- Joins a small table tripod to the handle of a phone gimbal, and holds the tripod's bottom cap on its plastic hub.
- Heights count from the seat in the cap, upward.
- Cap: seat recess 8.9 mm across and 0.6 deep, then a 6.65 hole up to 1.4.
- Hub: 6.4 mm bore from 1.4 to 11.9.
- Rubber washer: 25 mm across, 6.5 mm hole, 11.9 to 12.9.
- Handle: its foot is flat to 11 mm radius and rounded beyond; 1/4-20 UNC socket from 12.9, 8 mm deep; about 5 mm of thread should enter.
- Below the seat there is free space of at least 5 mm.
- The user screws the tripod on and off by hand, so the stud must never turn in the hub.
- At the point of tipping, 0.63 kg acts 56 mm off the axis: 0.35 N·m.
- Indoor and dry outdoor use; 100,000 a year.

The stud must go in from below, grip plastic for life and end in a camera thread. At 100,000 a year that is a headed part: steel C10C, headed, knurled and thread-rolled, then nickel plated against hand sweat.

The order of diameters lets it pass. The 6.35 mm thread slips through the 6.4 bore, and the shank behind it needs a knurl to bite. A smooth shank of 6.45 would be only 0.05 mm over the bore, a press that slackens as the plastic creeps, and then the stud could turn. So a straight knurl of 30 ridges runs along the shank, 6.5 to 6.55 mm across its crests, which still passes the cap's 6.65 hole. The shank is 10.4 mm long, so about 9 mm of it grips the hub, and it stops 1.5 mm below the hub's top. Each ridge stands at least 0.05 mm deep in the plastic. With 40 N/mm² on their flanks, 3.2 mm from the axis, the ridges hold 30 × 0.05 × 9 × 40 × 3.2 = 1,730 N·mm, or 1.7 N·m; a hand gives a camera screw about 1.

The head is 8.6 mm across and 2 mm high. It fits the cap's recess and bears on the cap all round the 6.65 hole. The whole length under the head is 17.9 mm, which leaves 5 mm in the socket, its last 0.6 chamfered to find the thread.

Tipping asks little: 0.35 N·m over the 11 mm radius of the handle's flat foot pulls with 32 N.

CAD program (FreeCAD, mm):

```python
"""Tripod stud. 1/4-20 UNC, with a straight knurl under its head; the thread is drawn as a smooth cylinder."""

import math

import FreeCAD as App
import Part
from FreeCAD import Vector

HANDLE_Z = 42
UNC_D = 6.35
WASHER_T = 1
TRIPOD_TOP = HANDLE_Z - WASHER_T
STUD_Z = 29.1
STUD_HEAD = 8.6
STUD_HEAD_H = 2
STUD_HEAD_R = 0.4
STUD_KNURL = 6.5  # across the crests; up to 6.55 passes the cap
KNURL_RIDGES, KNURL_DEPTH = 30, 0.2
STUD_OUT = 5

STUD_SHANK, STUD_L = TRIPOD_TOP - STUD_Z - 1.5, HANDLE_Z + STUD_OUT - STUD_Z

# One vee groove of the knurl; it starts 0.5 clear of the head and runs out at the thread
KNURL_ROOT = STUD_KNURL / 2 - KNURL_DEPTH
vee = Part.makePolygon([
    Vector(KNURL_ROOT, 0, 0.5),
    Vector(KNURL_ROOT + 0.3, -0.3, 0.5),
    Vector(KNURL_ROOT + 0.3, 0.3, 0.5),
    Vector(KNURL_ROOT, 0, 0.5),
])
groove = Part.Face(vee).extrude(Vector(0, 0, STUD_SHANK - 0.2))

# Half section of the stud, from the rounded edge of the head up and back along the axis
round_x, round_z = STUD_HEAD / 2 - STUD_HEAD_R, -STUD_HEAD_H + STUD_HEAD_R
round_start = Vector(round_x, 0, -STUD_HEAD_H)
round_mid = Vector(round_x + STUD_HEAD_R * math.sqrt(0.5), 0, round_z - STUD_HEAD_R * math.sqrt(0.5))
round_end = Vector(STUD_HEAD / 2, 0, round_z)
sides = Part.makePolygon([
    round_end,
    Vector(STUD_HEAD / 2, 0, 0),
    Vector(STUD_KNURL / 2, 0, 0),
    Vector(STUD_KNURL / 2, 0, STUD_SHANK),
    Vector(UNC_D / 2, 0, STUD_SHANK + 0.2),
    Vector(UNC_D / 2, 0, STUD_L - 0.6),
    Vector(UNC_D / 2 - 0.6, 0, STUD_L),
    Vector(0, 0, STUD_L),
    Vector(0, 0, -STUD_HEAD_H),
    round_start,
])
profile = Part.Wire(sides.Edges + [Part.Arc(round_start, round_mid, round_end).toShape()])

stud = Part.Face(profile).revolve(Vector(0, 0, 0), Vector(0, 0, 1), 360)
stud = stud.cut([groove.rotated(Vector(0, 0, 0), Vector(0, 0, 1), 360 * k / KNURL_RIDGES) for k in range(KNURL_RIDGES)])

result = stud
Part.show(result)
```
